This piece keeps walls off one propeller of a small quadcopter. Four identical ones a craft make 200,000 a year.

Heights are from the floor, radii from the motor's axis. The propeller has radius 38 and turns above 44. The piece fits by hand from above onto the motor's pod: radius 5.55 at height 20, tapering to 5.33 at its flat top, 32.5. The 8.5 motor can rises from it. Two barbs, 2 wide, stand 0.4 out of the pod, 90° either side of the craft's outward diagonal. Their undersides slope at 18° to the axis, up to a tip at 22.5.

A strut 2.6 wide leaves the pod inward, up to 12° off the diagonal to either side, and stays below 25 near the pod.

Worst case: the craft, 110 g, drifts into a flat wall at 0.7 m/s, 27 mJ on one piece. The propeller must stay untouched. Reach no further than 58 from the axis.

The piece is a spring: it must take up 27 mJ before its rim reaches the blades. A rim over about 120° faces outward, with 7 to 8 mm to the blade tips in plan. Three struts, about 2.3 x 2.7, run out below the propeller and bend up outside it. They are deeper at the root, where bending is greatest.

Glass-filled nylon keeps them this slim. I estimate 0.6 mm a newton, so √(2 × 27 / 0.6) = 9.5 N and 5.7 mm. That leaves nothing to spare and is to be tested.

The collar has 0.1 of play on the pod, and its 0.8 lip rests on the pod's top. A gap of about 6 mm straddles the arm's strut and lets the collar's lower part spread. Two grooves with sloped floors catch 0.3 under the barbs, so a firm pull, estimated at 35 N, rides it off again. Two ears give the thumb a hold. The grooves open upward, so the mould needs no slides.

CAD program (CadQuery, mm):

```python
"""Guard."""

from math import cos, radians, sin, tan
import cadquery as cq

DRAFT = 0.6  # on deep walls
RIB_DRAFT = 1.0
SHUT = 3  # on the edges of openings, where cavity and core shut on each other
MOTOR_D = 8.5
KEEL_Z = 14
POD_D = 11.3
POD_TOP = 32.5
BARB_Z, BARB_W, BARB, BARB_SLOPE = 22.5, 2, 0.3, 18  # the guard snaps over these, and rides off over their sloped undersides with about 35 N
GUARD_SPREAD = 58
RIM_OFFSET = 3
RIM = [(43.3, 45.3), (44.7, 45.3), (46.1, 48.3), (44.7, 48.3)]  # radius, z
SPOKE_Z, KNEE, KNEE_R, SPOKE_W, SPOKE_H, SPOKE_FLARE, SPOKE_BLEND = 26.1, (37.5, 30.2), 15, 2.3, 2.7, 1, 1.2
COLLAR_Z, COLLAR_TOP, COLLAR_R, COLLAR_PLAY, COLLAR_GAP = 20, 33.3, 6.7, 0.1, 6
LUG_R, LUG_Z, LUG_W, LUG_Y, CHEEK_R = 7.6, 29, 1.8, 5.2, 7.2  # two ears, one each side of the arm


def lean(height, angle=DRAFT):
    return abs(height) * tan(radians(angle))


def polar(r, angle, centre=(0, 0)):
    return (centre[0] + r * cos(radians(angle)), centre[1] + r * sin(radians(angle)))


def block(x0, x1, y0, y1, z0, z1, draft):
    """A block that has its size at z0 and leans in by the draft toward z1."""
    return (
        cq.Workplane("XY", origin=((x0 + x1) / 2, (y0 + y1) / 2, z0))
        .rect(x1 - x0, y1 - y0)
        .extrude(z1 - z0, taper=draft)
    )


def turned(points, at=(0, 0)):
    """A profile of (radius, z), revolved about an upright axis."""
    return cq.Workplane("XZ").polyline(points).close().revolve(360, (0, 0, 0), (0, 1, 0)).translate((*at, 0))


def pod_radius(z):
    return POD_D / 2 - lean(z - KEEL_Z, RIB_DRAFT)


def barb_underside(r):
    return BARB_Z - (pod_radius(BARB_Z) + BARB + COLLAR_PLAY - r) / tan(radians(BARB_SLOPE))


def spoke_path(shift=0.0):
    """The middle line of a guard's strut in its own upright plane; radii count from the rim's centre."""
    points = [(-shift + 5.9, SPOKE_Z + 0.4), KNEE, (RIM[0][0], RIM[0][1] + 0.1)]
    return cq.Wire.makePolygon([cq.Vector(x + shift, 0, z) for x, z in points]).fillet(KNEE_R)


def spoke_section(h, w, at, way):
    """A rectangle with well-rounded corners."""
    plane = cq.Plane(at, way.cross(cq.Vector(0, 1, 0)), way)
    ring = [polar(1.15 if k % 2 else 1, 45 * k) for k in range(8)]
    points = [(x * h / 2, y * w / 2) for x, y in ring]
    return cq.Workplane(plane).spline(points, periodic=True, parameters=list(range(9)), makeWire=True).val()


def spoke(angle):
    shift = RIM_OFFSET * cos(radians(angle)) - 0.07 * bool(angle)
    path, sections = spoke_path(shift), []
    for k in range(13):
        t = k / 12
        more = SPOKE_FLARE * max(1 - 2.5 * t, 0) - max(t - 0.75, 0) * 3.2  # deeper at the root, slimmer at the rim
        blend = SPOKE_BLEND * (k == 12 and not angle)  # the middle strut spreads into the rim
        sections.append(spoke_section(SPOKE_H + more, SPOKE_W + 0.6 * more + blend, path.positionAt(t), path.tangentAt(t)))
    end = path.positionAt(1) + cq.Vector(0.9, 0, 1.2 if angle else 1.8)
    sections.append(spoke_section(0.9, 0.8, end, path.tangentAt(1)))
    return cq.Workplane(obj=cq.Solid.makeLoft(sections)).rotate((0, 0, 0), (0, 0, 1), angle)


def collar_room():
    """The collar's bore with its lead-in, and the gap that straddles the arm."""
    r = lambda z: pod_radius(z) + COLLAR_PLAY
    bore = turned([(0, COLLAR_Z), (r(COLLAR_Z) + 0.2, COLLAR_Z), (r(COLLAR_Z), COLLAR_Z + 0.6), (r(POD_TOP), POD_TOP), (MOTOR_D / 2 + 0.3, POD_TOP), (MOTOR_D / 2 + 0.3, COLLAR_TOP), (0, COLLAR_TOP)])
    return bore.union(block(-LUG_R - 1, -3, -COLLAR_GAP / 2 - 0.15, COLLAR_GAP / 2 + 0.15, COLLAR_Z, LUG_Z, RIB_DRAFT))


def collar_grooves():
    """Open from above, with mouths that widen upward; their sloped floors catch under the pod's barbs."""
    reach, r = pod_radius(BARB_Z) + BARB + COLLAR_PLAY + 0.1, pod_radius(BARB_Z) - 0.2
    floor = [(r, barb_underside(r) - 0.05), (reach + 0.3, barb_underside(reach + 0.3) - 0.05), (reach + 0.3, COLLAR_TOP)]
    wedge = cq.Workplane("YZ").polyline(floor + [(-y, z) for y, z in floor[::-1]]).close().extrude(3, both=True)
    sections = []
    for z in (COLLAR_Z, COLLAR_TOP):
        back, mouth = BARB_W / 2 + 0.1 + lean(z - COLLAR_Z), BARB_W / 2 + 0.12 + lean(z - COLLAR_Z, SHUT)
        corners = [(mouth, ((pod_radius(z) + COLLAR_PLAY + 0.05) ** 2 - mouth ** 2) ** 0.5), (back, reach + lean(z - COLLAR_Z))]
        half = corners + [(-x, y) for x, y in corners[::-1]]
        sections.append(cq.Wire.makePolygon([cq.Vector(s * x, s * y, z) for s in (1, -1) for x, y in half], close=True))
    return cq.Workplane(obj=cq.Solid.makeLoft(sections, True)).intersect(wedge)


def rim_section(size=1.0):
    """The rim's rounded profile, scaled about its heel."""
    heel = RIM[0]
    points = [(heel[0] + (r - heel[0]) * size, heel[1] + (z - heel[1]) * size) for r, z in RIM]
    return cq.Sketch().polygon(points + points[:1]).vertices().fillet(0.4 * size)


def make_guard():
    half = GUARD_SPREAD + 1.6  # seen from the rim's own centre
    guard = (
        cq.Workplane("XZ")
        .placeSketch(rim_section())
        .revolve(2 * half, (0, 0, 0), (0, 1, 0))
        .rotate((0, 0, 0), (0, 0, 1), -half)
        .translate((RIM_OFFSET, 0, 0))
    )
    for s in (1, -1):
        sections = [
            rim_section(size).moved(cq.Location(cq.Vector(0, 0, 0), cq.Vector(0, 1, 0), s * (half + on)))
            for on, size in ((0, 1), (1.3, 0.9), (2.3, 0.62))
        ]
        guard = guard.union(cq.Workplane("XZ").placeSketch(*sections).loft().translate((RIM_OFFSET, 0, 0)))
    for angle in (-GUARD_SPREAD, 0, GUARD_SPREAD):
        guard = guard.union(spoke(angle))
    waist = (SPOKE_Z - 0.6, SPOKE_Z + 1.4)
    guard = guard.union(turned([(0, COLLAR_Z), (COLLAR_R - 0.25, COLLAR_Z), (COLLAR_R, waist[0]), (COLLAR_R, waist[1]), (COLLAR_R - 0.12, COLLAR_TOP - 0.3), (COLLAR_R - 0.4, COLLAR_TOP), (0, COLLAR_TOP)]))
    for s in (1, -1):  # cheeks over the grooves
        guard = guard.union(turned([(0, COLLAR_Z + 0.3), (1.6, COLLAR_Z + 0.3), (2.35, BARB_Z - 0.8), (2.6, waist[0]), (2.6, waist[1]), (2.5, COLLAR_TOP), (0, COLLAR_TOP)], (0, s * (CHEEK_R - 2.5))))
        ear = block(-LUG_R, -1, s * LUG_Y - LUG_W / 2, s * LUG_Y + LUG_W / 2, LUG_Z, COLLAR_TOP, RIB_DRAFT)  # for a thumb
        guard = guard.union(ear.faces(">Z").edges("<X").fillet(1.2))
    guard = guard.union(block(-LUG_R, -5, -LUG_W / 2, LUG_W / 2, LUG_Z, LUG_Z + 1.3, RIB_DRAFT))  # a pad between the ears takes the gate
    return guard.cut(collar_room()).cut(collar_grooves())


result = make_guard()
```
